Shell of a benchtop film coater: front panel, deck and rear wall. 200 a year. Datum: middle of the lower front edge; x across, y rearward, z up.

- Side walls, outer faces 390 apart, are welded on. Rear face at y 700.
- A moving bar crosses the full width with its underside at z 116, from y 148 to 611. Over its middle 268 the underside is raised to z 122.5, to pass over the spill rim.
- A guide unit 250 × 566 is lowered through the deck. Round that opening stands a welded spill rim, inside 256 × 579, from y 112; no weld may show outside it.
- The bed stands on M5 studs at x ±139, y 84 and 645: 170 N in all.
- Facing a person at the bench: a meter (72 × 36), three buttons (22.3, pitch 60), a switch (16.2) and a potentiometer (7.3).
- Rear wall: mains inlet, 27.5 × 32, at x 165, z 78, screws 40 apart; M4 earth stud.
- Eleven M4 cable studs under the deck.
- Paint and solvent get spilled on it.

One blank of 1.2 mm DC01, laser-cut and folded five times, gives lip, panel, deck and rear wall with no seam between them where paint could enter. It is painted after welding.

The deck's top lies at z 113, which leaves 3 mm under the moving bar. The front lip is 64 high. From there the panel rises 49 over 57, about 41°, so it faces a person at the bench, and its 75 mm slope holds all the controls in one band.

The opening matches the rim's inside, 256 × 579, and passes the guide unit with 3 mm to spare on each side. Twenty notches, 8 long and 1 deep, are cut into its edge. The rim is welded in these from inside, so the outside stays clean and little heat goes into the deck. Returns of 10 mm stiffen the lower edges at front and rear. The holes for inlet screws, earth and cables take clinched nuts and studs, since 1.2 mm is too thin to tap.

CAD program (CadQuery, mm):

```python
"""Housing. Its z counts from the bench, 40 below the brief's datum."""

import math
import cadquery as cq

SIDES = (-1, 1)  # left, right
M3 = 3
M4 = 4
M5 = 5
CLEARANCE = {3: 3.4, 4: 4.5, 5: 5.5, 6: 6.6, 8: 9}  # ISO 273, medium
CLINCH_HOLE = {3: 4.2, 4: 5.4}  # holes for self-clinching nuts and standoffs
WIDTH, LENGTH = 390, 700
BOTTOM = 40  # underside above the bench
LIP, DECK, NOSE = BOTTOM + 64, BOTTOM + 113, 57  # top of the lip, top of the deck, depth of the sloped nose
SHEET = 1.2
RETURN = 10
OPENING_W, OPENING_Y, OPENING_R = 256, (112, 691), 6  # deck opening under the bed
STITCH_L, STITCH_DEPTH = 8, 1  # notches in the opening's edge: the spill rim is welded in these and nowhere else
STITCH_PITCH, STITCHES = 90, (3, 7)  # their number across each end and along each side
OPENING_L = OPENING_Y[1] - OPENING_Y[0]
PANEL_L = math.hypot(NOSE, DECK - LIP)
PANEL_TILT = math.degrees(math.atan2(DECK - LIP, NOSE))
METER_AT, METER_CUT = (-120, PANEL_L / 2), (72, 36)
POWER_AT, POWER_HOLE = (-24, 52), 16.2
POT_AT, POT_HOLE, POT_TAB, POT_TAB_HOLE = (POWER_AT[0], 20), 7.3, 7.8, 3
BUTTON_X, BUTTON_PITCH, BUTTON_HOLE = 36, 60, 22.3  # IEC 60947-5-1 mounting hole
BUTTONS_AT = [(BUTTON_X + k * BUTTON_PITCH, PANEL_L / 2) for k in range(3)]  # stop, coat, return
BED_Y = 60
BED_STUDS = [(s * 139, y) for s in SIDES for y in (24, 585)]  # M5; they leave the moving bar a finger's room
INLET_AT, EARTH_AT = (165, BOTTOM + 78), (160, BOTTOM + 30)  # x and z on the rear wall
CLIP_X, CLIP_Y, MAINS_Y = 140, 88, 75  # rows of studs under the deck, reached from below between the side flanges
CORNER_Y, TRAY_CLIP_Y = 114, 245  # on both sides: the stud at the front corner, and the next one behind it
REAR_CLIPS_Y = (590, 440)  # two more on the right side
CLIP_PLACES = {  # under the deck: stud, and the loop's side, left at 0 and rear at 90
    "Mains": [*((CLIP_X, y, 180) for y in (*REAR_CLIPS_Y, TRAY_CLIP_Y, CORNER_Y)), *((x, MAINS_Y, -90) for x in (125, 45))],
    "Loom": [*((-CLIP_X, y, 0) for y in (TRAY_CLIP_Y, CORNER_Y)), *((x, CLIP_Y, 90) for x in (-80, 0, 110))]}
CLIP_STUDS = [(x, y) for places in CLIP_PLACES.values() for x, y, turn in places]
INLET_CUT_W = 27.5  # cut-out width
INLET_CUT_H = 32  # cut-out height
INLET_CUT_R = 2  # largest corner radius of the cut-out
INLET_SCREWS = [-20, 20]  # screws from the middle, along x

PANEL = cq.Plane(cq.Location((0, 0, LIP), (PANEL_TILT, 0, 0)))
PROFILE = [(0, BOTTOM), (0, LIP), (NOSE, DECK), (LENGTH, DECK), (LENGTH, BOTTOM)]

# folded sheet, open at both sides and between the returns
housing = (
    cq.Workplane("YZ", origin=(-WIDTH / 2, 0, 0))
    .polyline(PROFILE).close()
    .extrude(WIDTH)
    .edges("|X").fillet(2 * SHEET)
    .faces("<X or >X").shell(-SHEET)
)
underside = (
    cq.Workplane("XY", origin=(0, LENGTH / 2, BOTTOM))
    .rect(WIDTH, LENGTH - 2 * RETURN)
    .extrude(2 * SHEET)
)
housing = housing.cut(underside)

panel_holes = (
    cq.Workplane(PANEL)
    .pushPoints([METER_AT]).rect(*METER_CUT)
    .pushPoints([POWER_AT]).circle(POWER_HOLE / 2)
    .pushPoints([POT_AT]).circle(POT_HOLE / 2)
    .pushPoints([(POT_AT[0], POT_AT[1] - POT_TAB)]).circle(POT_TAB_HOLE / 2)
    .pushPoints(BUTTONS_AT).circle(BUTTON_HOLE / 2)
    .extrude(2 * SHEET, both=True)
)
housing = housing.cut(panel_holes)

deck_middle = (0, sum(OPENING_Y) / 2, DECK)
opening = (
    cq.Workplane("XY", origin=deck_middle)
    .rect(OPENING_W, OPENING_L)
    .extrude(-SHEET)
    .edges("|Z").fillet(OPENING_R)
)
stitches = (
    cq.Workplane("XY", origin=deck_middle)
    .rarray(STITCH_PITCH, OPENING_L, STITCHES[0], 2).rect(STITCH_L, 2 * STITCH_DEPTH)
    .rarray(OPENING_W, STITCH_PITCH, 2, STITCHES[1]).rect(2 * STITCH_DEPTH, STITCH_L)
    .extrude(-SHEET)
)
deck_holes = (
    cq.Workplane("XY", origin=(0, 0, DECK))
    .pushPoints([(x, BED_Y + y) for x, y in BED_STUDS]).circle(CLEARANCE[M5] / 2)
    .pushPoints(CLIP_STUDS).circle(M4 / 2)
    .extrude(-SHEET)
)
housing = housing.cut(opening).cut(stitches).cut(deck_holes)

# inlet and earth stud
inlet = (
    cq.Workplane("XZ", origin=(0, LENGTH, 0))
    .pushPoints([INLET_AT]).rect(INLET_CUT_W, INLET_CUT_H)
    .extrude(SHEET)
    .edges("|Y").fillet(INLET_CUT_R)
)
rear_holes = (
    cq.Workplane("XZ", origin=(0, LENGTH, 0))
    .pushPoints([(INLET_AT[0] + x, INLET_AT[1]) for x in INLET_SCREWS]).circle(CLINCH_HOLE[M3] / 2)
    .pushPoints([EARTH_AT]).circle(M4 / 2)
    .extrude(SHEET)
)
housing = housing.cut(inlet).cut(rear_holes)

result = housing
```
